A blower on the floor evacuates a robot's gripper through a hose. Design the connection on top of the gripper's box.

Interfaces, with heights from the box's top:
- The top has a 54 hole. Four M5 threads on an 88 circle round it belong to a valve beneath, which the same screws hold.
- The hose ends in a rubber cuff, 59.4 inside and 28 long, tightened by a worm-drive clip.
- Other fittings on the box stand 93 high, and the cuff must sit above them.

Duty: up to 130 m³/h of air at 0.3 bar below atmosphere. The hose whips about as the robot moves, pulls with up to 200 N in any direction, and must not slip off. The part rides on the robot's arm, so every gram counts against the load.

The part is a round tube with a flange, so I turn it from hollow bar and drill four holes. Aluminium 6061-T6 keeps it light.

The bore is 54 throughout, the same as the hole below, so the air meets no step. At 130 m³/h it moves at 0.036 / 0.00229 = 16 m/s. The outside is 60, which stretches the 59.4 cuff slightly and seals it. That leaves a 3 mm wall. A pull of 200 N at the top, 140 mm up, bends it with only 28,000 / 7,290 = 4 MPa.

The length of 140 lets the cuff sit from 98 to 126, above the other fittings. Over it the last 12 mm widen to 62, a bead that the clipped cuff can't slide past. The flange is 104 across and 6 thick, with 5.5 mm holes for the M5 screws.

The part in OpenSCAD (millimetres):

```openscad
// Hose spigot.

$fn = 192;

eps = 0.2;
edge = 0.5;  // chamfer

flange_d = 104;
flange_t = 6;
tube_d = 60;
tube_length = 122;
bead_d = 62;
bead_length = 12;
bore_d = 54;

screw_pcd = 88;
screw_count = 4;
screw_clear = 5.5;

bead_z = flange_t + tube_length;
height = bead_z + bead_length;

module turned() {
    rotate_extrude()
        polygon([
            // outside
            [flange_d / 2 - edge, 0],
            [flange_d / 2, edge],
            [flange_d / 2, flange_t - edge],
            [flange_d / 2 - edge, flange_t],
            [tube_d / 2, flange_t],
            [tube_d / 2, bead_z],
            [bead_d / 2 - edge, bead_z],
            [bead_d / 2, bead_z + edge],
            [bead_d / 2, height - edge],
            [bead_d / 2 - edge, height],
            // inside
            [bore_d / 2 + edge, height],
            [bore_d / 2, height - edge],
            [bore_d / 2, edge],
            [bore_d / 2 + edge, 0]
        ]);
}

module flange_screws() {
    for (k = [0 : screw_count - 1])
        rotate([0, 0, (180 + 360 * k) / screw_count])
            translate([screw_pcd / 2, 0, -eps])
                cylinder(d = screw_clear, h = flange_t + 2 * eps);
}

difference() {
    turned();
    flange_screws();
}
```
